This rail ties two corner posts together at the foot or head of a doll cradle and holds up one edge of the bed's base. Take the datum midway between the posts, on the line of their axes; x runs towards a post, y into the bed, z up.

The post faces are at x = ±130. Each has an upright round-ended mortise 7 x 15 mm, 14.5 deep, centred at z = -5, to be glued. Two upright spindles, 7.9 mm in diameter, are glued in at x = ±50, with their lower ends at z = 4. The base is a 4 mm board with its underside at z = -8.5. Its edge lies at y = 3.3 and may shift 0.8 mm either way.

The base can put 50 N on this rail. The cradle stands in heated rooms, and we make 4,000 of these rails a year.

What has to fit inside the rail sets its height. From the top there is a 10 mm spindle hole, 7.4 mm of solid wood, a 4.6 mm groove and a 5 mm lip under the base: 27 mm in all. At 15 mm thick, 10 mm remain behind the 5 mm deep groove. Strength is no issue: 50 N at mid-span is only 3.3 N m.

I use maple strip, moulded with the groove and 1.5 mm chamfers, then cut to 260 mm between the shoulders. The groove can run right through because the posts cover its ends. It takes a shallow nick out of the tenons, which I accept.

The tenons are 14 mm long and 0.1 mm under the mortise size for glue. A 0.5 mm chamfer leads them in, and 0.5 mm stays free at the bottom so that the shoulders seat. The spindle holes are 8 mm, bored in a jig. The rail is oiled after gluing.

CAD program (CadQuery, mm):

```python
"""Lower end rail."""

import cadquery as cq

WIDTH = 300
POST = 20
RAIL_T, RAIL_H, RAIL_CHAMFER = 15, 27, 1.5
END_L = WIDTH - 2 * POST
TENON_T, TENON_H, TENON_Z = 7, 15, -5  # section of every round-ended mortise; its height from the middle of the rail
TENON_L, GLUE_FIT = 14, 0.1  # the end rails' tenons are glued
LEAD_IN = 0.5
END_PITCH = 100
END_SPINDLES = [-END_PITCH / 2, END_PITCH / 2]
SOCKET_D, SOCKET_DEPTH = 8, 10  # the spindles are glued into blind holes
GROOVE_W, GROOVE_DEPTH, GROOVE_LIP = 4.6, 5, 5  # grooves for the base
GROOVE_Z = GROOVE_LIP + (GROOVE_W - RAIL_H) / 2  # from the middle of its rail


def tenons(shoulders, length, fit):
    """The tenons at both ends of a rail along x"""
    return (
        cq.Workplane("YZ", origin=(shoulders / 2, 0, TENON_Z))
        .slot2D(TENON_H - fit, TENON_T - fit, 90)
        .extrude(length)
        .faces(">X")
        .edges()
        .chamfer(LEAD_IN)
        .mirror("YZ", (0, 0, 0), union=True)
    )


def rail_bar(shoulders, tenon, fit, grooved=True):
    """A tenoned rail along x, chamfered on its four long edges. Its inner face is +y."""
    bar = (
        cq.Workplane("XY")
        .box(shoulders, RAIL_T, RAIL_H)
        .edges("|X")
        .chamfer(RAIL_CHAMFER)
        .union(tenons(shoulders, tenon, fit))
    )
    if grooved:
        groove = cq.Workplane("XY", origin=(0, (RAIL_T - GROOVE_DEPTH) / 2, GROOVE_Z)).box(
            shoulders + 2 * tenon, GROOVE_DEPTH, GROOVE_W
        )
        bar = bar.cut(groove)
    return bar


rail = (
    rail_bar(END_L, TENON_L, GLUE_FIT)
    .faces(">Z")
    .workplane(origin=(0, 0, RAIL_H / 2))
    .pushPoints([(x, 0) for x in END_SPINDLES])
    .hole(SOCKET_D, SOCKET_DEPTH)
)

result = rail
```
